Carries two cameras on a cross beam of a rover's mast. Datum: beam's front face, mid-height; x right as seen from the front, z up, "out" forwards, mm.
- Beam: 30 high, 8 mm slot at z 0 for M5 nuts.
- Thermal camera: 45 square, 52 long, 119 g, axis at x 0, z 56, front face 41 out. Its window tube is 25 across, 3 long. M3 threads: four in front on 38 × 18; two in the right side, 12 behind the front, 18 above and below the axis.
- Small camera: 29 square, about 100 g with lens, axis at x 0, z 104, front 34 out. M3 threads in its right side, 8 and 24 behind the front.
- Room: another camera left of x −38 above z 32; a stereo camera above z 122.
- Both must keep their aim in 3 g bumps. Dry outdoors; 12 a year.

Two cameras, fixed from the front and from the side, would need several bent brackets and their screws. Printed in PA12 powder it is one piece, with no tooling for twelve a year.

The thermal camera slides from behind into a box 60 wide, 54 high and 45 deep, against a 4 mm front wall with a 26 mm window hole. The pocket is 45.5 × 45.8 mm, offset so that the camera lies against the right wall, where the side screws pull it. The back is open for plug and heat.

An ear 8.5 mm thick rises from the box to z 114 and takes the small camera's side screws: M3 × 12 leaves 3.5 mm in the thread. The camera clears the box by 6.5 mm.

The foot is 92 × 30 × 5 mm. Its screws are 78 mm apart, outside the box, so a key reaches them. An 8 mm neck joins foot and box. Even with the 3 g acting fore and aft, the cameras bend it with about 420 N mm, only 0.7 MPa.

CAD program (CadQuery, mm):

```python
"""Thermal mount."""

import cadquery as cq

CLEAR = {3: 3.4, 4: 4.5, 5: 5.5, 6: 6.6, 8: 9, 10: 11}  # clearance holes
PROFILE = 30
EAR_T = 5
CAMERA = 29
CAMERA_HOLES = (8, 24)
POD = 46
THERMAL_UP = 56
THERMAL = 45
THERMAL_WINDOW = 23
THERMAL_SCREWS = (38, 18)
THERMAL_POD, THERMAL_WALL, THERMAL_NECK, FOOT_W, FOOT_SCREWS = (60, 45, 54), 4, 8, 92, 78
THERMAL_SIDE_SCREWS, THERMAL_NOTCH, THERMAL_NOTCH_PITCH = ((12, -18), (12, 18)), (16, 3, 2), 38  # y and z from the camera's front; notches in the mount's top edge
SMALL_CAMERA_UP, SMALL_CAMERA_OUT = 104, 34

width, depth, height = THERMAL_POD
ear = (POD - CAMERA) / 2

foot = cq.Workplane("XZ").rect(FOOT_W, PROFILE).extrude(EAR_T).edges("|Y").fillet(2)
neck = (
    cq.Workplane("XZ")
    .center(0, -PROFILE / 2)
    .rect(width, THERMAL_UP, centered=(True, False))
    .extrude(THERMAL_NECK)
)
pod = (
    cq.Workplane("XZ")
    .center(0, THERMAL_UP)
    .rect(width, height)
    .extrude(depth)
    .edges("|Y")
    .fillet(2)
)
# ear for the small camera
camera_ear = (
    cq.Workplane("XZ")
    .center(CAMERA / 2, THERMAL_UP)
    .rect(ear, SMALL_CAMERA_UP - THERMAL_UP + 10, centered=False)
    .extrude(SMALL_CAMERA_OUT)
)
pocket = (
    cq.Workplane("XZ")
    .center(-0.25, THERMAL_UP)  # the camera lies against the right wall
    .rect(THERMAL + 0.5, THERMAL + 0.8)
    .extrude(depth - THERMAL_WALL)
)
notches = (
    cq.Workplane("XY", origin=(0, -depth, THERMAL_UP + height / 2 - THERMAL_NOTCH[2]))
    .pushPoints([(s * THERMAL_NOTCH_PITCH / 2, 0) for s in (-1, 1)])
    .box(*THERMAL_NOTCH, centered=(True, False, False))
)
side_holes = (
    cq.Workplane("YZ")
    .pushPoints([(THERMAL_WALL - depth + y, THERMAL_UP + z) for y, z in THERMAL_SIDE_SCREWS])
    .circle(CLEAR[3] / 2)
    .extrude(width / 2)
)
window = cq.Workplane("XZ").center(0, THERMAL_UP).circle((THERMAL_WINDOW + 3) / 2).extrude(depth)
thermal_holes = (
    cq.Workplane("XZ")
    .center(0, THERMAL_UP)
    .rarray(*THERMAL_SCREWS, 2, 2)
    .circle(CLEAR[3] / 2)
    .extrude(depth)
)
foot_holes = (
    cq.Workplane("XZ")
    .pushPoints([(s * FOOT_SCREWS / 2, 0) for s in (-1, 1)])
    .circle(CLEAR[5] / 2)
    .extrude(depth)
)
camera_holes = (
    cq.Workplane("YZ")
    .pushPoints([(y - SMALL_CAMERA_OUT, SMALL_CAMERA_UP) for y in CAMERA_HOLES])
    .circle(CLEAR[3] / 2)
    .extrude(width / 2)
)

mount = (
    foot.union(neck)
    .union(pod)
    .union(camera_ear)
    .cut(pocket)
    .cut(notches)
    .cut(side_holes)
    .cut(window)
    .cut(thermal_holes)
    .cut(foot_holes)
    .cut(camera_holes)
)

result = mount
```
